When a robot vacuum cleaner stops, or its bin is carried to the waste, the dirt must not fall back out of the inlet. This piece prevents that.

The inlet is an upright chimney inside the bin. Datum: the centre of its top rim. The opening there is 47.5 mm wide (x) and 10.5 mm long (y), with rounded corners, and the rim round it is about 1.8 mm thick. Ahead of the chimney, three narrow ribs at x = -18, 0 and 18 end level with the rim and reach forward to the bin's wall at y = -12. There are 21 mm of free height above.

With the fan on, about 5 l/s must pass, at a pressure difference of up to 800 Pa. The way must open by 60 degrees and shut by itself when the air stops. Dust, hair and now and then rinsing water. 50,000 a year.

The job is a one-way valve that a weak air stream can open. A hinged plate would need a pin, which hair would jam. A sheet of rubber is valve and hinge in one.

It is cut from 0.5 mm sheet on a steel-rule die, 51.2 by 17.1 mm with 3 mm corners. The front 4.5 mm is the root, glued to the three ribs and the front rim. The remaining 12.6 mm covers the opening and laps over the rim on the other sides, so that it rests on something all round when shut.

At 800 Pa, the air pushes with 0.0008 N/mm2 x 47.5 x 10.5 mm = 0.4 N. The moving part weighs about 0.4 g, or 4 mN, so what mainly resists is the bend at the root, and 0.5 mm of soft rubber bends easily. Its own spring and weight then shut it. Whether 5 l/s hold it open by 60 degrees is to be tested.

The model, in CadQuery:

```python
"""Flap. Its underside lies on z = 0, the level of the chimney's rim; the origin is 21 mm behind the rim's centre, which is at y = -21 here."""

import cadquery as cq

NOZZLE_Y = 22
THROAT_W = 48
THROAT_L = 11
BIN_Y = 43
FLAP_ROOT = NOZZLE_Y - BIN_Y - THROAT_L / 2


flap = (
    cq.Workplane("XY", origin=(0, FLAP_ROOT - 4.5, 0))
    .box(THROAT_W + 2 * 1.6, 4.5 + THROAT_L + 1.6, 0.5, centered=(True, False, False))
    .edges("|Z")
    .fillet(3)
)

result = flap
```
